A wire feeder for welding is lifted by a single handle on its flat steel top.

- Two M6 screws come up through the top, 158 mm apart on its centre line, and stand 11.5 mm above it.
- Upward load: 400 N, the feeder with a full spool, spread over a palm about 90 mm wide.
- A hand in a work glove must fit under it.
- The feeder stands in a workshop and gets knocked about.
- 400 a year, for at least five years.

Some 2,000 handles can carry one small mould, so I choose glass-filled nylon, which is stiff and doesn't dent. The bridge is 180 mm long and 55 high, with 38 mm under the bar and about 133 mm between the legs.

A solid bar would sink and cool slowly. I core it from below into a U with a 3 mm top and sides of about 2.6 mm; the ends are cored from above. The sides lean by 2.4° for release. Taken as a beam on its two screws, the bar sees 11.3 N·m over 343 mm³, or 33 MPa, about a third of what the damp material stands.

Screws cut straight into nylon would wear with refitting, so each foot has a moulded-in M6 insert, 14 mm long, in an 11 mm boss. The price of the coring is that fingers bear on two thin rims.

The model, in build123d:

```python
"""Handle. A bridge handle, cored from below and at both ends, and moulded round two inserts."""

from math import radians, tan
from build123d import *

CUT = Mode.SUBTRACT
UP = (0, 0, 1)
RIGHT = (1, 0, 0)
FRONT = (0, -1, 0)
HANDLE_L = 180
HANDLE_W = 28
HANDLE_H = 55
HANDLE_BOLTS = 158
HANDLE_WALL = 3
HANDLE_FOOT, HANDLE_DRAFT = (22, 16), 2.4  # foot: long, high
HANDLE_WEB, HANDLE_RIB, HANDLE_BOSS, HANDLE_INSERT = 2.2, 1.4, 11, (6, 7, 14)  # insert: thread, across, long
HANDLE_LEAN, HANDLE_BAR, HANDLE_POCKET = 12, 17, 18  # lean of the ends, depth of the bar, reach of the end pockets from the ends less 2


def peg(point, along, d, length, mode=Mode.ADD):
    with BuildSketch(Plane(point, z_dir=along)) as circle:
        Circle(d / 2)
    extrude(circle.sketch, length, dir=along, mode=mode)


def drill(point, along, d, depth):
    peg(point, along, d, depth, CUT)


def outline(points, plane=Plane.XY, corner=0):
    """The sketch of a polygon. Its corners are rounded alike, or by a point's third number."""
    with BuildSketch(plane) as sketch:
        Polygon(*[p[:2] for p in points], align=None)
        for x, y, radius in [(*p, corner)[:3] for p in points]:
            if radius:
                fillet(sketch.vertices().sort_by_distance((x, y, 0))[0], radius)
    return sketch.sketch


def slab(points, z0, z1, mode=Mode.ADD, plane=Plane.XY, corner=0):
    """An outline on the plane, extruded from z0 to z1."""
    extrude(outline(points, plane.offset(z0), corner), z1 - z0, dir=plane.z_dir, mode=mode)


SIDE_VIEW = Plane.YZ  # sketches in (y, z), extruded along x
END_VIEW = Plane((0, 0, 0), RIGHT, FRONT)  # sketches in (x, z), extruded toward the front
HANDLE_TOP = HANDLE_W / 2 - HANDLE_H * tan(radians(HANDLE_DRAFT))
HANDLE_SECTION = [(-HANDLE_W / 2, 0), (HANDLE_W / 2, 0), (HANDLE_TOP, HANDLE_H, 2), (-HANDLE_TOP, HANDLE_H, 2)]


def core(sketch, deep, taper):
    """Cores a moulding from a level sketch up or down, with draft and a rounded floor."""
    with BuildPart(mode=Mode.PRIVATE) as steel:
        extrude(sketch, deep, taper=taper)
        fillet(steel.edges().group_by(Axis.Z)[-(deep > 0)], 1)
    add(steel.part, mode=CUT)


def pocket(centre, size, z0, z1, taper, corner=1.5):
    with BuildSketch(Plane.XY.offset(z0), mode=Mode.PRIVATE) as mouth, Locations(centre):
        RectangleRounded(*size, corner + abs(z1 - z0) * tan(radians(taper)))
    core(mouth.sketch, z1 - z0, taper)


end, wall, (foot, sole) = HANDLE_L / 2, HANDLE_WALL, HANDLE_FOOT
leg, top, under, inside = end - foot, end - HANDLE_LEAN, HANDLE_H - HANDLE_BAR, HANDLE_W - 2 * wall
with BuildPart() as handle:
    slab([(-end, 0), (end, 0), (end - 0.5, sole), (top, HANDLE_H, 3), (-top, HANDLE_H, 3), (0.5 - end, sole)], -HANDLE_W, HANDLE_W, plane=SIDE_VIEW)
    slab([(-leg, 0), (leg, 0), (leg - 1.5, under, 9), (1.5 - leg, under, 9)], -HANDLE_W, HANDLE_W, CUT, SIDE_VIEW)
    slab(HANDLE_SECTION, -end, end, Mode.INTERSECT, END_VIEW)
    pocket((0, 0), (inside, 2 * leg + 1.5), 0, HANDLE_H - wall, HANDLE_DRAFT - 0.5, 1.1)
    for s in (-1, 1):
        boss = Plane((0, s * HANDLE_BOLTS / 2, 0))
        pocket((0, s * end), (inside - 2.3, 2 * HANDLE_POCKET + 4), HANDLE_H, sole, 0.6, 1.1)
        with BuildSketch(boss, mode=Mode.PRIVATE) as pockets:
            Rectangle(inside + 1, foot - 2 * HANDLE_WEB - 0.6)
            Rectangle(HANDLE_RIB, foot, mode=CUT)
            Circle(HANDLE_BOSS / 2, mode=CUT)
            fillet(pockets.vertices(), 1.4)
        core(pockets.sketch, sole - HANDLE_WEB, 0.6)
        drill(boss.origin, UP, *HANDLE_INSERT[1:])

result = handle.part
```
